The last piece of a robot arm, where the gripper bolts on. On one side is the tool joint: a neck 94 in diameter with a spigot 80 across and 12 long, sixteen radial M4 threads 7 from its face for countersunk screws, and a 3 mm pin at radius 42.5, midway between two screws, standing out 4. The joint is hollow: inside the spigot a 9.5 mm mouth leads back to its drive board, and no cable passes here. A rubber band, 1.5 thick and 14 wide, covers those screws flush. On the other side the face must be ISO 9409-1-50-4-M6, so that any maker's gripper fits; our gripper's screws reach 9 mm in. Keep the piece under 60 long. The wrist gives up to 229 Nm, as twist or as tilt. Grippers will be changed in dusty halls. One per arm, 100 a year.

Both ends are round and must share an axis, so this is a turned piece in 6061-T6, drilled in a jig.

The joint's end has a socket 80 across and 13 deep in a 94 mm neck, with a step of 1.5 by 14 for the band. The outside steps down over 78 to the 63 mm tool face at 44.

That face follows the standard: a recess 31.5 across and 6 deep, four M6 threads on a 50 circle, and a 6 mm pin hole on the same circle. The worst tilt runs across a diagonal, where one screw pulls 229 / 0.05 = 4.6 kN. The screws have 9 mm of thread, 1.5 diameters, and the blind holes go deeper for the tap. A 20 mm bore lightens the middle from the joint's side. It is blind, 20 deep from the socket's floor, which leaves 5 mm of metal closed under the recess: if it ran right through, dust would get into the joint's hollow shaft and to the drive board with the gripper off. Its end is turned flat, as the point of a 20 mm drill would reach 6 mm further and break through.

The part in OpenSCAD (millimetres):

```openscad
// Tool flange. Its face is ISO 9409-1-50-4-M6.

$fn = 96;

BREAK = 0.5;
BAND_T = 1.5;
HEAD_SUNK = 0.3;

neck_d = 94;
spigot_d = 80;
spigot = 12;
count = 16;
radial = 4;
dowel = 3;
radial_z = spigot / 2 + 1;
screw_seat = neck_d / 2 - BAND_T - HEAD_SUNK;
dowel_r = (spigot_d + neck_d) / 4 - 1;
band = spigot + 2;

// ISO 9409-1-50-4-M6
TOOL_H = 44;
TOOL_D = 63;
TOOL_PCD = 50;
TOOL_PILOT = 31.5;
HUB_T = 11;
TOOL_WEB = 5;  // closed between the recess and the bore, against dust; the bore's end is turned flat
THREAD_PITCH = 1;  // M6
CLEARANCE = 4.5;  // M4
POINT = 0.5 / tan(59);  // a drill's point, in diameters
TOOL_SCREWS = [45, 135, 225, 315];

module cutter(points) {
    rotate_extrude() polygon(points);
}

module blind(d, depth) {
    cutter([[0, 1], [d / 2, 1], [d / 2, -depth], [0, -depth - d * POINT]]);
}

// A blind thread that takes so much of a screw, with the tap's run-out and the drill's point.
module tapped(m, engaged) {
    pitch = THREAD_PITCH;
    core = m - pitch;
    thread = engaged + 2 * pitch;
    cutter([
        [0, 1], [m / 2, 1], [m / 2, -thread], [core / 2, -thread],
        [core / 2, -thread - 2 * pitch], [0, -thread - 2 * pitch - core * POINT]
    ]);
}

// For an ISO 10642 head whose top lies at z = 0.
module countersunk(m, depth) {
    head = 1.12 * m;
    r = CLEARANCE / 2;
    cutter([[0, 0.6], [head + 0.6, 0.6], [r, r - head], [r, -depth], [0, -depth]]);
}

// The ring of screws that holds a spigot in its socket; z = 0 is the joint face.
module radial_spots(r) {
    for (k = [0 : count - 1])
        rotate([0, 0, 360 * (k + 0.5) / count])
            translate([r, 0, radial_z])
                rotate([0, 90, 0])
                    children();
}

module socket_holes() {
    radial_spots(screw_seat)
        countersunk(radial, screw_seat - spigot_d / 2 + 1);
    translate([dowel_r, 0, 0])
        rotate([180, 0, 0])
            blind(dowel + 0.1, 5.5);
}

module body() {
    rotate_extrude($fn = 240)
        polygon([
            // socket
            [spigot_d / 2, spigot + 1],
            [spigot_d / 2, BREAK],
            [spigot_d / 2 + BREAK, 0],
            [neck_d / 2 - BAND_T, 0],
            [neck_d / 2 - BAND_T, band],
            [neck_d / 2, band],
            // neck and shoulder
            [neck_d / 2, 20 - 1],
            [neck_d / 2 - 1, 20],
            [39, 20],
            [39, 33 - 1],
            [39 - 1, 33],
            // tool face and its recess
            [TOOL_D / 2, 33],
            [TOOL_D / 2, TOOL_H - BREAK],
            [TOOL_D / 2 - BREAK, TOOL_H],
            [TOOL_PILOT / 2 + BREAK, TOOL_H],
            [TOOL_PILOT / 2, TOOL_H - BREAK],
            [TOOL_PILOT / 2, TOOL_H - 6],
            [0, TOOL_H - 6],
            // bore
            [0, TOOL_H - 6 - TOOL_WEB],
            [10, TOOL_H - 6 - TOOL_WEB],
            [10, spigot + 1 + BREAK],
            [10 + BREAK, spigot + 1]
        ]);
}

difference() {
    body();
    socket_holes();
    for (a = TOOL_SCREWS)
        rotate([0, 0, a])
            translate([TOOL_PCD / 2, 0, TOOL_H])
                tapped(6, 20 - HUB_T);
    translate([TOOL_PCD / 2, 0, TOOL_H])
        blind(6, 8);
}
```
